Here is the trigger for a hand-held sprayer valve. Origin at the pivot, x toward the hand, z up, valve shut.

It turns on a post 12.9 mm wide with a 5.6 mm hole; a 5.3 mm snap pin is available, with a 4.5 mm end. It measures 18.3 mm from head to barb, and a key under its head, 1.2 mm wide, reaches 3.3 mm from its axis. At x = -25 a vertical stem must be raised 8.9 mm against 68 N. The underside of its 8.2 mm square head is at z = 14, over a neck 3 mm thick and 3.7 mm high. The stem's spring also returns the trigger.

A cap lies under the nose, with its top at z = 6.2. A thumb slider moves 6 mm along the nose. Drawn back, its leg stands on the cap and holds the trigger 5° open. It has rails 12.3 mm wide and 1.15 mm deep on top, and barbed prongs below that need a click at each end.

The handle's top is at z = -14 near x = 90 and can take a hard squeeze. Allow 20 N at the far end at full lift. Outdoors, 30,000 squeezes, 300,000 a year.

The far end lies about 108 mm from the pivot, so full lift takes 68 x 23.2 / 108 = 15 N. The lever is a PP channel about 18 mm wide, with 2.4 mm cheeks and two cross ribs.

A tab under the tail, hollowed to 12 mm radius, lands on the handle after 21° of swing. A harder squeeze then goes into the handle and the pivot. Cheeks, ribs and tab all lean 13°, so they leave the mould in one direction; side pins form the pivot holes. The far hole is smaller, for the pin's snap end.

In the nose, a 3.5 mm slot passes the stem's neck. The ledge beside it is crowned, so it keeps pushing along the stem as the lever tilts. The slot ends in 1.5 mm radii, and a web ties its tines together. I estimate 18 MPa there, close to what PP bears in repeated use, so it needs a life test.

The slider's rails run in a well above, and a ridge below gives the clicks.

The model, in CadQuery:

```python
"""Lever. A ribbed channel; the saddle tab under its tail lands on the grip and takes a hard squeeze.

Origin at the pivot. Drawn 5 degrees open, as the slider locks it, so the ledge stands 2.2 mm higher than with the valve shut.
"""

import cadquery as cq
from math import cos, degrees, radians, sin, tan

DRAFT = 0.6
PLAY = 0.3  # running fits and threads, on the diameter or width
STEM_X = 33
PIVOT_X, PIVOT_Z = 58, 25
LEVER_EDGE, LEVER_TIP = 2, 108.4
BAND_H, BAND_STEP = 2.7, 0.15  # the rounded back stands a little inside the cheeks
LEVER_W, LEVER_WALL, LEVER_ROOF = 18.2, 2.4, 2.3
LEVER_DRAW = 13  # cheeks, ribs and tab lean so far
BACK_LINE, VALLEY_R = [(-23, 18.35), (17, 12.3), (62, 20.7), (108, 32.4)], 30
CHEEK_LINE = [(108, 22.7), (56, 5.7), (1, -5.1), (-4.8, -2.8), (-10.9, 5.7), (-22, 10.5), (-32, 11)]
CROSS_RIBS, CROSS_RIB_T = (22, 56), 1.3
TAB_X, TAB_T, TAB_W, TAB_DROP, SADDLE_R, SADDLE_DEPTH = 90, 2, 17, 10.8, 12, 1.9
NOSE_Z, NOSE_TILT, NOSE_X, NOSE_CHIN = 43.45, 2.5, -7.5, 14
WELL_Y, WELL_Z, WELL_FLARE, WELL_BACK = 6.45, -1.3, 0.15, 12.5  # guides the slider's rails
LEDGE_Z, LEDGE_T, LEDGE_R, CROWN_X, FORK_FRONT, FORK_BACK, FORK_R = -2.3, 3.2, 14, 1, -5.3, 6.6, 1.5
SKIRT_Z = -3.5
LEG_WALL = 1.7
LOCK_TRAVEL = 6
BARB_X = 9.2
BARB_H = 1.4
BARB_TIP = 0.4
DETENT, LOCK_RAMP, FREE_RAMP, STOP_RAMP = 0.6, 32, 45, 75  # about 7 N to lock or unlock, 27 N to pull the slider off
PIN_D = 5.3
PIN_NECK_D = 4.5
KEY_W, KEY_R = 1.2, 3.3  # the pin's key, under its head: keeps the slot in its snap end in line with the load
NECK_W = 3
NOSE = cq.Location((STEM_X - PIVOT_X, 0, NOSE_Z - PIVOT_Z), (0, 1, 0), NOSE_TILT)
NOSE_SIDE = cq.Plane(NOSE * cq.Location((0, 0, 0), (1, 0, 0), 90))
DRAW = cq.Plane(cq.Location((0, 0, 0), (0, 1, 0), -LEVER_DRAW))
LEG_Y, PRONG_Z = WELL_Y - PLAY, LEDGE_Z - LEDGE_T - PLAY / 2


def run(rise, angle):
    return rise / tan(radians(angle))


def chin(z):
    """How far back the front of the lever's nose lies, under the slider's skirt."""
    return NOSE_X + (SKIRT_Z - z) * tan(radians(NOSE_CHIN))


def taper(length):
    return length * tan(radians(DRAFT))


def lever_block(inset=0, drop=0):
    """The lever's drafted plan, up to its back; with an inset and a drop, the channel in it."""
    neck, valley, arm, tail = [(x, z - drop) for x, z in BACK_LINE]
    front = (neck[0] - 20, neck[1] + 20 * tan(radians(NOSE_TILT)))
    plan = (
        cq.Sketch()
        .rect(150, LEVER_W + 2 * taper(12) - 2 * inset)
        .vertices(">X")
        .fillet(3.5 - inset)
    )
    outline = (
        cq.Workplane("XY")
        .moveTo(*front)
        .lineTo(*neck)
        .tangentArcPoint(valley, relative=False)
        .threePointArc(arm, tail)
        .lineTo(tail[0] + 10, -20)
        .lineTo(front[0], -20)
        .close()
    )
    side = (
        cq.Sketch()
        .face(outline.val())
        .vertices(cq.selectors.NearestToPointSelector((*valley, 0)))
        .fillet(VALLEY_R + drop)
    )
    return (
        cq.Workplane(DRAW)
        .workplane(offset=-12)
        .center(LEVER_TIP + 0.1 - inset - 150 / 2, 0)
        .placeSketch(plan)
        .extrude(45, taper=DRAFT)
        .intersect(cq.Workplane("XZ").placeSketch(side).extrude(LEVER_W, both=True))
    )


def below_cheeks():
    tail, belly, heel, toe, throat, jaw, nose = CHEEK_LINE
    return (
        cq.Workplane("XZ")
        .moveTo(*tail)
        .threePointArc(belly, heel)
        .tangentArcPoint(toe, relative=False)
        .threePointArc(throat, jaw)
        .lineTo(*nose)
        .lineTo(nose[0] - 40, nose[1])
        .lineTo(nose[0] - 40, -60)
        .lineTo(tail[0] + 40, -60)
        .lineTo(tail[0] + 40, tail[1] + 40 * tan(radians(LEVER_DRAW)))
        .close()
        .extrude(2 * LEVER_W, both=True)
    )


def over_prongs():
    """The solid part of the nose. Under it, a ridge parts the barbs' two notches, and a steep wall ends the front one."""
    under, notch, ridge = LEDGE_Z - LEDGE_T, PRONG_Z + BARB_H + 0.1, PRONG_Z + BARB_H - DETENT - PLAY / 2
    front, back, tip = BARB_X - LOCK_TRAVEL, WELL_BACK + 2, BARB_X + run(BARB_H, STOP_RAMP)
    ridge_front = tip - LOCK_TRAVEL + BARB_TIP + run(notch - ridge, LOCK_RAMP)
    nose = (
        cq.Workplane(NOSE_SIDE)
        .polyline([
            (3 * NOSE_X, 2), (3 * NOSE_X, under), (front + run(under - PRONG_Z, STOP_RAMP), under),
            (front + run(notch - PRONG_Z, STOP_RAMP), notch),
            (tip - LOCK_TRAVEL + BARB_TIP, notch), (ridge_front, ridge),
            (tip - run(notch - ridge, FREE_RAMP), ridge), (tip, notch), (back, notch), (back, 2),
        ])
        .close()
        .extrude(LEVER_W, both=True)
    )
    # a web between the prongs, flush with the ridge, ties the fork's tines together
    web = (
        cq.Workplane(NOSE_SIDE)
        .polyline([
            (CROWN_X, notch), (CROWN_X, under), (front, under),
            (ridge_front, ridge), (WELL_BACK, ridge), (back, notch),
        ])
        .close()
        .extrude(LEG_Y - LEG_WALL - PLAY, both=True)
    )
    return nose.union(web)


def lever_well():
    """The slider's track, and in its floor the crowned fork that lifts the stem by its head."""
    first, last = 76, 90 + degrees((CROWN_X - FORK_FRONT) / LEDGE_R)
    crown = [
        (CROWN_X + LEDGE_R * cos(radians(a)), LEDGE_Z - LEDGE_R + LEDGE_R * sin(radians(a)))
        for a in (first, (first + last) / 2, last)
    ]
    floor = (
        cq.Workplane(NOSE_SIDE)
        .moveTo(*crown[0])
        .threePointArc(crown[1], crown[2])
        .lineTo(FORK_FRONT, -8)
        .lineTo(2 * NOSE_X, -8)
        .lineTo(2 * NOSE_X, 1)
        .lineTo(FORK_BACK + 2, 1)
        .lineTo(FORK_BACK + 1, crown[0][1])
        .close()
        .extrude(LEG_Y - LEG_WALL, both=True)
    )
    track = (
        cq.Workplane(cq.Plane(NOSE * cq.Plane.YZ((WELL_BACK, 0, 0)).location))
        .polyline([
            (-WELL_Y, WELL_Z), (WELL_Y, WELL_Z),
            (WELL_Y + 2 * WELL_FLARE, -WELL_Z), (-WELL_Y - 2 * WELL_FLARE, -WELL_Z),
        ])
        .close()
        .extrude(-30)
    )
    fork = (
        cq.Workplane(cq.Plane(NOSE))
        .center(FORK_BACK - 20 / 2, 0)
        .placeSketch(cq.Sketch().rect(20, NECK_W + 0.5).vertices().fillet(FORK_R))
        .extrude(-8, taper=DRAFT)
    )
    return floor.union(track).union(fork)


def lever_holes():
    """The near cheek's hole, with a keyway, and the far cheek's smaller one."""
    keyway = (
        cq.Workplane(DRAW)
        .box(KEY_W + PLAY, 2 * LEVER_W, KEY_R + PLAY / 2, centered=(True, False, False))
        .translate((0, -2 * LEVER_W, 0))
    )
    near = cq.Workplane("XZ").circle((PIN_D + PLAY) / 2).extrude(2 * LEVER_W).union(keyway)
    far = cq.Workplane("XZ").circle(PIN_NECK_D / 2 + 0.1).extrude(-2 * LEVER_W)
    return near, far


ribs = (
    cq.Workplane(DRAW)
    .workplane(offset=-1)
    .pushPoints([(x, 0) for x in CROSS_RIBS])
    .rect(CROSS_RIB_T, LEVER_W)
    .extrude(12, taper=-DRAFT)
)
channel = lever_block(LEVER_WALL, LEVER_ROOF).cut(ribs).cut(over_prongs())

saddle = (
    cq.Workplane("YZ", origin=(TAB_X, 0, SADDLE_DEPTH - TAB_DROP - SADDLE_R))
    .circle(SADDLE_R)
    .extrude(TAB_T, both=True)
)
tab = (
    cq.Workplane("XY", origin=(TAB_X, 0, -TAB_DROP))
    .placeSketch(cq.Sketch().rect(TAB_T, TAB_W).vertices().fillet(0.7))
    .extrude(TAB_DROP + 4.5, taper=-DRAFT)
    .faces("<Z")
    .edges()
    .fillet(0.6)
    .cut(saddle)
    .rotate((0, 0, 0), (0, 1, 0), -LEVER_DRAW)
)

chin_cut = (
    cq.Workplane(NOSE_SIDE)
    .polyline([(NOSE_X, 2), (3 * NOSE_X, 2), (3 * NOSE_X, -10), (chin(-10), -10), (NOSE_X, SKIRT_Z)])
    .close()
    .extrude(LEVER_W, both=True)
)
near_hole, far_hole = lever_holes()
lever = (
    lever_block(BAND_STEP)
    .faces()
    .filter(lambda f: f.normalAt().dot(DRAW.zDir) > 0.8)
    .edges()
    .filter(lambda e: abs(e.Center().y) > WELL_Y or e.Center().x > TAB_X)
    .fillet(LEVER_EDGE)
    .union(lever_block(0, BAND_H))
    .cut(channel)
    .cut(below_cheeks())
    .cut(chin_cut)
    .cut(lever_well())
    .union(tab)
    .cut(near_hole)
    .cut(far_hole)
)

result = lever
```
